A ten-pole servo motor needs a stator core with twelve wound teeth, built from 180 sheets to a length of 90 mm; that makes 1.8 million sheets a year. Inside it turns a rotor 56.6 mm across, at up to 5000 rpm, with about 1 mWb a pole. Outside, an aluminium housing bored 120 H7 is shrunk on at 150 °C, and must hold 29.4 Nm at up to 116 °C. Every tooth takes 30 turns of 1.46 mm wire in three layers over 0.25 mm slot insulation. The winding nozzle needs 10 mm of free width between finished neighbouring coils. End insulators locate with a 2.9 mm peg, 54.5 mm from the axis on each tooth's centre line.

No closed ring of this size gives the nozzle 10 mm, so the core has to open. Each sheet is stamped from M400-50A as a ring, which keeps it round, and lanced between the teeth. Eleven hinges 0.75 mm thick remain at the back; a tongue and groove closes the twelfth parting. Opened straight, the teeth stand 31 mm apart. Coils about 18.5 mm wide then leave some 12 mm.

A slot beside each hinge spreads its 30° bend over 2 mm, for a strain of 0.75 × 0.52 / (2 × 2) = 10%. Teeth 9 mm wide carry about 0.001 / (0.009 × 0.09) = 1.2 T. The 58 mm bore leaves 0.7 mm of air round the rotor.

The outside is blanked to 120.2 mm, +0.08/−0.03, for 0.135 to 0.28 mm of interference. Notches in the back key the segments on the winder's rail.

The model, in FreeCAD:

```python
"""Stator lamination. Laid out straight, its teeth stand 31 mm apart, and 12 mm stay free between two full coils for the winding nozzle."""

import math

import FreeCAD as App
import Part
from FreeCAD import Vector

SLOTS = 12
SHEET = 0.5
STATOR_D = 120
SHRINK_FIT = 0.2  # the housing goes on at 150 C
STATOR_BORE = 58
TOOTH_W = 9
TOOTH_FROM, TOOTH_TO = 31, 51.5
SLOT_MOUTH = 4
SLOT_CORNER = 0.5
HINGE_W, HINGE_HOLE, HINGE_L = 0.75, 1.5, 3.5  # the web that joins two segments; width and length of the slot that spreads its bending
TONGUE_R, TONGUE_D = 55.6, 2.4  # tongue and groove where the chain's two ends meet
PARTING = 0.01  # the lanced cuts have no width: their faces touch
PEG_R, PEG_HOLE = 54.5, 3
NOTCH_W, NOTCH_DEPTH = 4, 1.2  # keys the segments on the winder's rail, and the ring in the shrinking jig


def lean(height, degrees):
    return height * math.tan(math.radians(degrees))


TEETH = [360 * k / SLOTS for k in range(SLOTS)]
SEAM, *HINGES = [360 * (k - 0.5) / SLOTS for k in range(SLOTS)]
HINGE_R = (STATOR_D + SHRINK_FIT - HINGE_HOLE) / 2 - HINGE_W


def turned(shape, angles):
    """Copies of the shape, turned about the stator's axis."""
    return [shape.rotated(Vector(0, 0, 0), Vector(0, 0, 1), a) for a in angles]


def line(start, end):
    return Part.LineSegment(start, end).toShape()


def arc(start, middle, end):
    return Part.Arc(start, middle, end).toShape()


def disc(radius, x=0):
    return Part.Face(Part.Wire(Part.makeCircle(radius, Vector(x, 0, 0))))


def rounded_polygon(points, corners, radius):
    """The face inside the points; the corners listed by index are square and get the radius."""
    ends, arcs = [], {}
    for k, p in enumerate(points):
        if k in corners:
            before = (points[k - 1] - p).normalize() * radius
            after = (points[(k + 1) % len(points)] - p).normalize() * radius
            arcs[k] = arc(p + before, p + (before + after) * (1 - math.sqrt(0.5)), p + after)
            ends.append((p + before, p + after))
        else:
            ends.append((p, p))
    edges = []
    for k in range(len(points)):
        if k in arcs:
            edges.append(arcs[k])
        edges.append(line(ends[k][1], ends[(k + 1) % len(points)][0]))
    return Part.Face(Part.Wire(edges))


def long_hole(start, end, width):
    """A slot with round ends, given by the centres of its ends."""
    along = (end - start).normalize() * (width / 2)
    across = Vector(-along.y, along.x, 0)
    return Part.Face(Part.Wire([
        line(start - across, end - across),
        arc(end - across, end + along, end + across),
        line(end + across, start + across),
        arc(start + across, start - along, start - across),
    ]))


def slot_corners():
    """Corners of the half slot beside the tooth that lies along x: under its tip, at the yoke, and in the slot's middle."""
    return [(TOOTH_FROM, TOOTH_W / 2), (TOOTH_TO, TOOTH_W / 2), beside_middle(TOOTH_TO, 0)]


def beside_middle(x, gap):
    """The place at x along the tooth that lies gap short of the slot's middle plane."""
    return x, lean(x, 180 / SLOTS) - gap / math.cos(math.pi / SLOTS)


def slot_outline():
    """The slot that follows the tooth on x; its mouth reaches into the bore."""
    side = [beside_middle(STATOR_BORE / 2 - 3, SLOT_MOUTH / 2), beside_middle(TOOTH_FROM, SLOT_MOUTH / 2), *slot_corners()]
    pitch = App.Rotation(Vector(0, 0, 1), 360 / SLOTS)
    other = [pitch.multVec(Vector(x, -y, 0)) for x, y in side[:-1]]
    points = [Vector(x, y, 0) for x, y in side] + other[::-1]
    return rounded_polygon(points, (2, 3, 5, 6), SLOT_CORNER)


def back_notch():
    bottom, top = STATOR_D / 2 - NOTCH_DEPTH, STATOR_D / 2 + NOTCH_DEPTH
    points = [
        Vector(bottom, -NOTCH_W / 2, 0),
        Vector(top, -NOTCH_W / 2, 0),
        Vector(top, NOTCH_W / 2, 0),
        Vector(bottom, NOTCH_W / 2, 0),
    ]
    return rounded_polygon(points, (0, 1, 2, 3), 0.4)


def stator_outline():
    """The ring as it lies shut, a tooth on x."""
    ring = disc((STATOR_D + SHRINK_FIT) / 2)
    bore = turned(disc(STATOR_BORE / 2), [SEAM])  # the circle starts in a slot's mouth, so every tooth tip stays whole
    return ring.cut(bore + turned(slot_outline(), TEETH) + turned(back_notch(), TEETH))


def seam_cut():
    """The cut between the chain's two ends, along x."""
    gap = PARTING / 2
    radius = TONGUE_D / 2
    start, end = TONGUE_R - radius, TONGUE_R + radius
    reach = math.sqrt((radius + gap) ** 2 - gap ** 2)  # where the groove's arc meets the straight cut
    bend = gap * math.sqrt(0.5)
    return Part.Face(Part.Wire([
        line(Vector(TOOTH_TO, -gap, 0), Vector(start, -gap, 0)),
        arc(Vector(start, -gap, 0), Vector(start + bend, -bend, 0), Vector(start + gap, 0, 0)),
        arc(Vector(start + gap, 0, 0), Vector(TONGUE_R, radius - gap, 0), Vector(end - gap, 0, 0)),
        arc(Vector(end - gap, 0, 0), Vector(end - bend, -bend, 0), Vector(end, -gap, 0)),
        line(Vector(end, -gap, 0), Vector(HINGE_R, -gap, 0)),
        line(Vector(HINGE_R, -gap, 0), Vector(HINGE_R, gap, 0)),
        line(Vector(HINGE_R, gap, 0), Vector(TONGUE_R + reach, gap, 0)),
        arc(Vector(TONGUE_R + reach, gap, 0), Vector(TONGUE_R, radius + gap, 0), Vector(TONGUE_R - reach, gap, 0)),
        line(Vector(TONGUE_R - reach, gap, 0), Vector(TOOTH_TO, gap, 0)),
        line(Vector(TOOTH_TO, gap, 0), Vector(TOOTH_TO, -gap, 0)),
    ]))


def seam_notch():
    """Stands in place of a twelfth hinge."""
    return long_hole(Vector(HINGE_R, 0, 0), Vector(HINGE_R + 3, 0, 0), HINGE_HOLE)


hinge_end = (HINGE_L - HINGE_HOLE) / 2
hinge = long_hole(Vector(HINGE_R, -hinge_end, 0), Vector(HINGE_R, hinge_end, 0), HINGE_HOLE)
parting = Part.makePlane(HINGE_R - TOOTH_TO, PARTING, Vector(TOOTH_TO, -PARTING / 2, 0))

lamination = stator_outline().cut(
    turned(disc(PEG_HOLE / 2, PEG_R), TEETH)
    + turned(hinge, HINGES)
    + turned(parting, HINGES)
    + turned(seam_cut(), [SEAM])
    + turned(seam_notch(), [SEAM])
)

result = lamination.extrude(Vector(0, 0, SHEET))
Part.show(result)
```
